- Job: turns a tilting mount by hand through a toothed sector, and holds it there when let go.
- Sector: bronze, from a 273-tooth wheel, normal module 0.8, 20° pressure angle, right-hand, helix 4.6°, pitch radius 109.55 mm. Its centre is 114.55 mm from this shaft's axis.
- Datum: the point on the shaft's axis nearest the sector's centre.
- Bushes: 5 mm bore, from 30 to 38 mm on both sides.
- Thrust bearings: 5 × 10 × 4 mm, against the bushes' inner ends.
- The shaft goes in endwise through a 12 mm bore.
- A knob with a 5 mm bore starts at +39; its M3 set screw is at +43.
- Load: 5 N m on the mount, 46 N along the shaft, either way. Greased, turned occasionally.
- 60 a year.

Holding without a brake calls for a small lead angle. One start of module 0.8 on a 10 mm pitch diameter gives 4.6°, matching the sector, and about 1.3° of tilt a turn.

I turn it from C45 in one piece with its shaft, as steel runs well on the bronze sector and bushes. The thread is 14 mm long with 45° run-outs. Its 11.6 mm crest passes the 12 mm bore, and the 7.5 mm body lies below the 8 mm root, so the thread tool runs out freely.

Shoulders at ±26 mm bear on the thrust bearings and take the 46 N both ways. The journals are 4.96 mm, 0.04 under the bushes. One end stops 0.5 mm outside its bush. The other runs on to +49, with a 9 mm long flat for the knob's screw.

CAD program (CadQuery, mm):

```python
"""Level worm."""

import math
import cadquery as cq

LEAD_IN = 0.3  # chamfer on seats and shaft ends
PRESSURE_ANGLE = 20


def lead_angle(module, d, starts):
    """Of a worm with this normal module and pitch diameter; the wheel's helix angle is the same."""
    return math.degrees(math.asin(starts * module / d))


def over_helix(size, helix):
    """A size square to the teeth, as it measures along the worm."""
    return size / math.cos(math.radians(helix))


GONIO = 68
LEVEL_MODULE = 0.8
LEVEL_WORM_D = 10
LEVEL_WORM_L = 14
LEVEL_PLAY = 0.1
LEVEL_JOURNAL, LEVEL_BODY, LEVEL_ENDS, LEVEL_FLAT_L = 4.96, 7.5, (-38.5, 49), 9
BUSH_SPIGOT = 4
THRUST_T = 4
SHAFT = 5
SHAFT_FLAT = 4.5


def turned(*profile):
    """A solid of revolution about z from (diameter, z) corners."""
    return (
        cq.Workplane("XZ")
        .polyline([(d / 2, z) for d, z in profile])
        .close()
        .revolve(360, (0, 0, 0), (0, 1, 0))
    )


def worm_end(module, d, length, body, side):
    """(diameter, z) of the 45 degree run-out from a worm's shaft to its crest."""
    crest = d + 2 * module
    return [(body, side * (length + crest - body) / 2), (crest, side * length / 2)]


def worm_thread(module, d, starts, length, body, play):
    """A right-hand worm about z, with a crest on +x at z = 0."""
    pitch = over_helix(math.pi * module, lead_angle(module, d, starts))
    root, over = d / 2 - 1.25 * module, d / 2 + 1.5 * module
    lead = starts * pitch
    low, high = (pitch / 4 + play / 2 + (r - d / 2) * math.tan(math.radians(PRESSURE_ANGLE)) for r in (root, over))
    groove = (
        cq.Workplane("XZ")
        .polyline([(root, -low), (over, -high), (over, high), (root, low)])
        .close()
        .sweep(cq.Wire.makeHelix(lead, lead, d / 2), isFrenet=True)
    )
    count = math.ceil((length / 2 + 2.25 * module) / pitch)
    near, far = (worm_end(module, d, length, body, side) for side in (-1, 1))
    worm = turned((0, near[0][1]), *near, *reversed(far), (0, far[0][1]))
    for k in range(-count - starts, count):
        worm = worm.cut(groove.translate((0, 0, (k + 0.5) * pitch)))
    return worm


LEVEL_SHOULDER = GONIO / 2 - BUSH_SPIGOT - THRUST_T


def shaft_end(journal, body, end, shoulder):
    """(diameter, z) from a shaft's end to the shoulder behind its journal."""
    return [(journal - 2 * LEAD_IN, end), (journal, end + math.copysign(LEAD_IN, shoulder - end)), (journal, shoulder), (body, shoulder)]


start, end = LEVEL_ENDS
shaft = turned(
    (0, start),
    *shaft_end(LEVEL_JOURNAL, LEVEL_BODY, start, -LEVEL_SHOULDER),
    *reversed(shaft_end(LEVEL_JOURNAL, LEVEL_BODY, end, LEVEL_SHOULDER)),
    (0, end),
)
flat = cq.Workplane("XY", origin=(SHAFT_FLAT - SHAFT / 2, 0, end - LEVEL_FLAT_L)).box(
    SHAFT, 2 * SHAFT, LEVEL_FLAT_L, centered=(False, True, False)
)

result = (
    shaft
    .union(worm_thread(LEVEL_MODULE, LEVEL_WORM_D, 1, LEVEL_WORM_L, LEVEL_BODY, LEVEL_PLAY))
    .cut(flat)
)
```
